A robot's torso turns on a drum, and the drum stands on a column. This part joins drum and column, and must look finished, as it is at counter height.

Zero is the top of the column's flange, on the column's axis. The flange is 168 mm square, its corners rounded to 8 mm, and 10 mm thick, with a 108 mm bore and M8 threads at ±72 mm both ways. The column's painted skin, 128 mm square, ends 14 mm below zero, and its raw edge should be hidden.

The drum's base is 127 mm across and sits 14 mm above zero. It has a centring spigot, 88 mm across and 3 mm long, and eight M4 screws on a 118 mm circle. One thin cable comes up through the flange's bore and must leave upward, 74 mm ahead of the axis, through a rubber boot for a 7 mm hole.

Loads: 280 N down, 75 N m tilting, 80 N m twisting. Stay within 220 mm square. Yearly need: 40.

The part is a plate with a skirt. At 40 a year it is milled from 6061-T6 plate in one main set-up, with pocket, bores and holes all cut from below or right through, then faced on top and painted, with the 88 mm bore, the threads and both seats masked. A casting would need a pattern and the same machining afterwards.

The plate is 14 mm thick above the flange, with an 88 mm bore that centres the drum. Its M4 threads run right through. The tilting puts about 4 × 75 / (8 × 0.118) = 320 N on the most loaded M4 screw.

The skirt is 176 mm square outside and 3.8 mm thick. It fits over the flange with 0.2 mm to spare each side and reaches 24 mm down, 10 mm past the skin's edge. Front and back each have a rounded bulge, 10 mm proud.

For the cable, a channel 16 mm wide runs from the bore outward under the plate. It leaves a 5 mm roof, in which the boot sits.

The model, in CadQuery:

```python
"""Collar. z counts from the floor: the top of the column's flange, the brief's zero, is at z = 934. The front is toward -y."""

import cadquery as cq

COLLAR_Z, COLLAR_TOP = 910, 948
CLEAR = {2: 2.4, 2.5: 2.9, 3: 3.4, 4: 4.5, 5: 5.5, 6: 6.6, 8: 9, 10: 11}  # ISO 273, medium

BOOT = 7  # the hole that a cable boot sits in
HEAD_FLANGE, HEAD_FLANGE_Z = 168, (924, 934)
COLLAR_BOLTS = [(x, y) for x in (-72, 72) for y in (-72, 72)]
DRUM_SCREWS = (118 / 2, 22.5, 360, 8)  # radius, start angle, angle, count
DRUM_SPIGOT = 88
COLLAR_BOOT = -74


def block(width, length, height, radius, y=0):
    """A block with rounded upright edges that stands on the collar's underside."""
    return (
        cq.Workplane("XY", origin=(0, y, COLLAR_Z))
        .box(width, length, height, centered=(True, True, False))
        .edges("|Z")
        .fillet(radius)
    )


bosses = (
    cq.Workplane("XY", origin=(0, 0, COLLAR_Z))
    .pushPoints([(0, -80), (0, 80)])
    .circle(18)
    .extrude(COLLAR_TOP - COLLAR_Z)
)
flange_pocket = block(HEAD_FLANGE + 0.4, HEAD_FLANGE + 0.4, HEAD_FLANGE_Z[1] - COLLAR_Z, 7)
# the cable's way from the bore to the boot
cable_way = block(16, 8 - COLLAR_BOOT, COLLAR_TOP - 5 - COLLAR_Z, 7, y=(COLLAR_BOOT - 8) / 2)

collar = (
    block(176, 176, COLLAR_TOP - COLLAR_Z, 10)
    .union(bosses)
    .edges("|Z")
    .edges(cq.selectors.BoxSelector((-20, -100, COLLAR_Z), (20, 100, COLLAR_TOP)))
    .fillet(9)
    .cut(flange_pocket)
    .cut(cable_way)
)

result = (
    collar.faces(">Z")
    .workplane(origin=(0, 0, COLLAR_TOP))
    .hole(DRUM_SPIGOT)
    .pushPoints([(0, COLLAR_BOOT)])
    .hole(BOOT)
    .pushPoints(COLLAR_BOLTS)
    .hole(CLEAR[8])
    .polarArray(*DRUM_SCREWS)
    .hole(4)
)
```
